An air cylinder is held together by four M6 tie rods, and machines bolt onto the same four places at each end. One piece per corner has to do both jobs.

- Sits in a hole 10 mm across and 22 mm deep from the cover's outer face. A 6.6 mm hole continues from its floor; the floor takes the clamping force.
- The tie rod's end lies 15.5 mm below the outer face. It has an M6 x 1 thread.
- A mounting screw, M6 x 1, enters 7 mm from outside.
- Nothing may stand out of the cover's face.
- Tightened from outside to 3 N m, which stretches the rod with about 2,500 N. Air adds up to 330 N at test.
- Indoor use, occasional damp.
- 24,000 a year.

The hole allows only a slim round piece, so a hexagon outside is no use and the key has to work from within. I make a sleeve 9.4 mm across and 22 long, flush with the face. Each end is tapped M6: 8.5 mm deep outside for the mounting screw, 8 mm inside, where the rod enters 6.5. Between the two bores stays a 2.5 mm web with a 4 mm hexagon through it. The hexagon is 4.6 across its corners, so the key passes the 5 mm thread core.

The smallest section is the inner end, which bears on 27 mm² between the 6.6 mm hole and its own chamfer; 2,500 N gives 94 MPa, which soft C10C steel takes. At 24,000 a year, cold heading forms the sleeve with both bores and wastes little metal. Tapping and broaching follow, then 5 µm of zinc against damp.

The model, in FreeCAD:

```python
"""Sleeve nut."""

import math

import FreeCAD as App
import Part
from FreeCAD import Vector

NUT_D = 9.4
NUT_L = 22
NUT_TAP, NUT_BORE, NUT_KEY = (8.5, 8), (10, 9.5), 4  # outer and inner end; key socket between them
UP, DOWN = Vector(0, 0, 1), Vector(0, 0, -1)


def lean(height, angle):
    return height * math.tan(math.radians(angle))


def hexagon(across_flats, z=0):
    r = across_flats / 2 / math.cos(math.radians(30))
    corners = [
        Vector(r * math.cos(math.radians(a)), r * math.sin(math.radians(a)), z)
        for a in range(0, 360, 60)
    ]
    return Part.Face(Part.makePolygon(corners + corners[:1]))


def hole(d, depth, start, direction):
    """A hole's cutter, from start into the part."""
    return Part.makeCylinder(d / 2, depth, start, direction)


def countersink(d, mouth, start, direction, angle=45):
    """angle: of its side, from the hole's axis."""
    depth = lean((mouth - d) / 2 + 0.2, 90 - angle)
    return Part.makeCone(mouth / 2, d / 2 - 0.2, depth, start, direction)


nut = Part.makeCylinder(NUT_D / 2, NUT_L)
nut = nut.makeChamfer(0.3, [e for e in nut.Edges if isinstance(e.Curve, Part.Circle)])

ends = ((Vector(0, 0, 0), UP), (Vector(0, 0, NUT_L), DOWN))
for (start, direction), tapped, bored in zip(ends, NUT_TAP, NUT_BORE):
    nut = nut.cut(hole(6, tapped, start, direction))
    nut = nut.cut(hole(5, bored, start, direction))
    nut = nut.cut(countersink(6, 6.4, start, direction))
nut = nut.cut(hexagon(NUT_KEY).extrude(Vector(0, 0, NUT_L)))

result = nut.removeSplitter()
Part.show(result)
```
